- A glowing ring on each side of a robot's head. It spreads the light of its lamps evenly and pulls out by hand to free the board behind it.
- Heights are from the floor of its round well, in mm.
- Well: 81.3 across at the floor, opening by 0.6° a side; floor corner rounded R1; the ring's face should stand at 11.
- Lamp board: 74 across and 1.6 thick on the well's floor, with two low screw heads on it.
- A white cap, 61.8 across and 2 thick at its rim, closes the middle; its rim lies flush with the ring's face.
- Retention: an O-ring, 79 × 1.5.
- Indoor use, wiped daily; 300 a year.

Every surface here is round about one axis, and 300 a year is a lathe job. It is turned from opal acrylic rod, which scatters the light within the material.

- The outside is 81, with a skirt wall of 2.5. That leaves a 76 bore, 1 mm clear of the lamp board all round.
- The lit face is 4 thick, from 7 to 11. Its underside is 5.4 above the board, a distance in which the separate lamps blend.
- A groove 2 wide and 1 deep, centred 2.2 up, takes the O-ring. The gap to the well is about 1.17, so the 1.5 cord is squeezed by about a fifth. In the usual 70 Shore rubber that presses with about 1.1 N per mm, or 275 N round the 250 of cord. Dry, at a friction of 0.5, the ring would take some 140 N to pull, too much for fingers on a smooth rim. So the O-ring must be 50 Shore EPDM, wiped with silicone grease: it presses with about 125 N and, at a friction of 0.2, lets go at some 25 N: firm, and still pulled out by hand.
- A 0.8 chamfer at the foot leads the ring in and clears the well's rounded corner.
- A 62 recess, 2 deep, with a ledge 2 wide, seats the cap flush.
- The outer edge of the face has a 1.5 chamfer.

The model, in FreeCAD:

```python
"""Ear ring."""

import FreeCAD as App
import Part
from FreeCAD import Vector

EAR_D = 81
EAR_X = 94
EAR_FLOOR = 83
EAR_CAP_D = 62
EAR_RING_WALL = 2.5
EAR_CAP_T = 2
EAR_LEDGE = 2
CORD_Z = 2.2
GLAND = (1, 2)
RING_CHAMFER = 0.8


def turned(outline):
    """A round piece about z, from its half section (radius, z)."""
    points = [Vector(x, 0, z) for x, z in outline]
    section = Part.Face(Part.makePolygon(points + points[:1]))
    return section.revolve(Vector(0, 0, 0), Vector(0, 0, 1), 360)


EAR_H = EAR_X - EAR_FLOOR

r, seat = EAR_D / 2, EAR_H - EAR_CAP_T
ear = turned([(r - EAR_RING_WALL, 0), (r - RING_CHAMFER, 0), (r, RING_CHAMFER), (r, EAR_H - 1.5), (r - 1.5, EAR_H), (EAR_CAP_D / 2, EAR_H), (EAR_CAP_D / 2, seat),
              (EAR_CAP_D / 2 - EAR_LEDGE, seat), (EAR_CAP_D / 2 - EAR_LEDGE, seat - EAR_LEDGE), (r - EAR_RING_WALL, seat - EAR_LEDGE)])
low, high = CORD_Z - GLAND[1] / 2, CORD_Z + GLAND[1] / 2
ear = ear.cut(turned([(r - GLAND[0], low), (r + GLAND[0], low), (r + GLAND[0], high), (r - GLAND[0], high)]))

result = ear
Part.show(result)
```
